- Job: the bearing plate under one end of a box beam, through which the beam is bolted to a column and can be taken off and put back in place.
- Datum: centre of the seat, x along the beam.
- Above: the beam's 8 mm bottom skin, 900 wide in y, with webs at y = ±437. The seat is welded to it. Three 10 mm gussets per side stand on it at x = 0 and ±250, out to y = ±522. The beam's 20 mm end plate is flush with the seat's outer end, at x = 330 to 350 (−350 to −330 at the beam's other end). Its splice ear overhangs the seat at y = 450 to 525, from 35 mm up.
- Below: the column's head plate, with room of 700 × 1,060 for each seat and M20 threads at x = ±125 and ±315, y = ±495.
- Loads: 24 kN down and 13 kN m of roll about x from an overhanging carriage.
- 80 a year, indoors.

Roll decides the joint: 13 kN m over bolt rows 990 mm apart is 13 kN a row, or 3.3 kN for each M20.

The seat is a 20 mm S355 plate of 700 × 1,060 mm, which fills its room on the head below. Its eight 22 mm holes lie 45 mm outside the beam's skin, so the screws go in from above with 30 mm between head and skin. They also stand clear of the gussets.

The outer holes are at x = ±305, for the screw beside the splice ear. At ±315 its 30 mm head would reach x = 330, just where the ear begins, and it must pass the ear on the way down; ±305 gives it 10 mm. The head plate's designer is asked to move the outer threads in by the same 10 mm, from x = ±315 to ±305.

Two 12 mm pin holes at (60, 495) and (−60, −495) are reamed together with the head plate. Almost 1 m apart, they bring the beam back to its line after removal.

The load comes down through the webs, so the middle can go: a 520 × 700 window saves about 56 kg. The plate is cut out, drilled in a jig and chamfered 0.5 mm.

The model, in CadQuery:

```python
"""Beam seat."""

import cadquery as cq

EDGE_BREAK, CORNER_R = 0.5, 3  # on cut edges and corners that a hand meets
SEAT_L = 700
SEAT_W = 1060
SEAT_T = 20
WINDOW_L, WINDOW_W, WINDOW_R = 520, 700, 80
SCREW_CLEARANCE = 22  # M20
HEAVY_DOWEL = 12

SEAT_SPOTS = [(x, y) for x in (-125, 125, -305, 305) for y in (-495, 495)]  # the outer screws' heads pass the splice ear with 10 to spare
SEAT_DOWELS = [(60, 495), (-60, -495)]

window = cq.Workplane("XY").rect(WINDOW_L, WINDOW_W).extrude(SEAT_T).edges("|Z").fillet(WINDOW_R)

result = (
    cq.Workplane("XY")
    .rect(SEAT_L, SEAT_W)
    .extrude(SEAT_T)
    .edges("|Z")
    .fillet(CORNER_R)
    .cut(window)
    .faces("<Z or >Z")
    .edges()
    .chamfer(EDGE_BREAK)
    .faces(">Z")
    .workplane(origin=(0, 0, SEAT_T))
    .pushPoints(SEAT_SPOTS)
    .hole(SCREW_CLEARANCE)
    .faces(">Z")
    .workplane(origin=(0, 0, SEAT_T))
    .pushPoints(SEAT_DOWELS)
    .hole(HEAVY_DOWEL)
)
```
